- Holds the inner end of a drone's arm between the two flat plates of its hub. A second support holds the arm 155 mm further out.
- Arm: octagonal tube, 50 wide × 70 mm high, corners cut by 13 mm. It runs right through this part.
- Datum: the arm's axis. The plates' inner faces lie 44 mm above and below; each plate is 3 mm thick.
- Two M5 bolts run through both plates and this part, 32 mm to each side.
- Upright web plates lie against both sides, 43 mm from the axis. Each has M5 screws at 22 and 37 mm above and below it, reaching 6 mm in. The webs run on to the second support and carry the arm's load between the two.
- Load: 4.6 kN downwards from the arm at full rotor thrust.
- It must not loosen under vibration. Keep it light.
- 48 a year.

A slit clamp could come loose, and here it would hold an arm in flight. I make a closed frame instead and bond the tube into it, with 0.2 mm a side for the epoxy and a 0.6 mm lead-in at one face.

The frame is milled from 6061-T6 plate, 14 mm thick, 86 mm wide and 88 mm high. It fills the gap between the hub plates, so tightening the two long bolts doesn't bend them. The arm's 4.6 kN can't go straight down into the lower plate, which at 3 mm would bend. The tube's upright sides pass it through the epoxy to the sides of the frame, and the web screws pass it on to the webs. Over the tube's two side flats, each 40 mm high, the shear in the epoxy is 4,600 / (2 × 40 × 14) = 4.1 MPa; a structural epoxy on well-prepared aluminium holds 15 MPa or more.

The bolt holes are 5.5 mm and leave 4 mm of wall to the tube. The web screws' threads start from the sides and run into the bolt holes; a screw 6 mm deep stops 2 mm short of the bolt hole. Between the upper and lower screws each side is cut back by 6 mm, to save weight where no screw sits.

The model, in build123d:

```python
"""Root clamp."""

import math
from build123d import *

BOTH = (1, -1)
UP = (0, 0, 1)
UNDER = (Align.CENTER, Align.CENTER, Align.MAX)
CLEAR = {3: 3.4, 4: 4.5, 5: 5.5, 6: 6.6}
LEAD_IN = 0.3
ARM_TUBE = (50, 70, 13, 5)
BOND_GAP = 0.2
CLAMP_LEAD = 0.6
HUB_GAP = 88
ROOT_W = 86
ROOT_T = 14
ROOT_BOLT = 32
WEB_SCREW_Z = (22, 37)
ROOT_WAIST = (6, 17)


def outline(corners, plane=Plane.XY):
    """A face from its corners, (x, y) or (x, y, radius)."""
    if sum(a[0] * b[1] - b[0] * a[1] for a, b in zip(corners, corners[1:] + corners[:1])) < 0:
        corners = corners[::-1]
    turns = []
    for before, corner, after in zip(corners[-1:] + corners, corners, corners[1:] + corners[:1]):
        tip = Vector(corner[:2])
        back, on = ((Vector(c[:2]) - tip).normalized() for c in (before, after))
        half, radius = math.radians(back.get_angle(on)) / 2, sum(corner[2:])
        turns.append([tip + back * radius / math.tan(half), tip + (back + on).normalized() * radius * (1 / math.sin(half) - 1), tip + on * radius / math.tan(half)] if radius else [tip])
    edges = []
    for turn, following in zip(turns, turns[1:] + turns[:1]):
        edges += [Edge.make_three_point_arc(*turn)] if turn[1:] else []
        edges.append(Edge.make_line(turn[-1], following[0]))
    return plane * Face(Wire(edges))


def mirrored(half):
    """The corners of a right half, and those of the left after them."""
    return half + [(-c[0], *c[1:]) for c in half[::-1]]


def octagon_corners(tube, grow=0.0):
    width, depth, cut, radius = tube
    x, y, c, r = width / 2 + grow, depth / 2 + grow, cut + grow * (2 - math.sqrt(2)), radius + grow
    return mirrored([(x - c, -y, r), (x, c - y, r), (x, y - c, r), (x - c, y, r)])


def octagon(tube, grow=0.0, plane=Plane.XY):
    return outline(octagon_corners(tube, grow), plane)


def seat(point, normal=UP):
    """Where a screw's head bears; z points out of the work."""
    return Location(Plane(origin=point, z_dir=normal))


def drill(seats, diameter, depth):
    with Locations(*seats):
        Cylinder(diameter / 2, depth, align=UNDER, mode=Mode.SUBTRACT)


def mouth(face):
    """The edges of the bore in a face."""
    return max(face.inner_wires(), key=lambda w: w.length).edges()


def lead_in(face, size=LEAD_IN):
    chamfer(mouth(face), size)


WEB_SEATS = [seat((0, j * ROOT_W / 2, k * z), (0, j, 0)) for j in BOTH for k in BOTH for z in WEB_SCREW_Z]


def root_clamp(length):
    """A closed frame, bonded round the arm, which runs along x; two bolts clamp it between the hub plates. The sides are tapped for the webs."""
    back, y, z, (deep, high) = Plane.YZ.offset(-ROOT_T / 2), ROOT_W / 2, HUB_GAP / 2, ROOT_WAIST
    waist = [(y, -high, 2), (y - deep, deep - high, 8), (y - deep, high - deep, 8), (y, high, 2)]
    extrude(outline(mirrored([(y, -z, 2), *waist, (y, z, 2)]), back), length)
    extrude(octagon(ARM_TUBE, BOND_GAP, back), length, mode=Mode.SUBTRACT)
    lead_in(faces().sort_by(Axis.X)[0], CLAMP_LEAD)
    drill([seat((0, j * ROOT_BOLT, HUB_GAP / 2)) for j in BOTH], CLEAR[5], HUB_GAP)
    drill(WEB_SEATS, 5, ROOT_W / 2 - ROOT_BOLT)


with BuildPart() as clamp:
    root_clamp(ROOT_T)

result = clamp.part
```
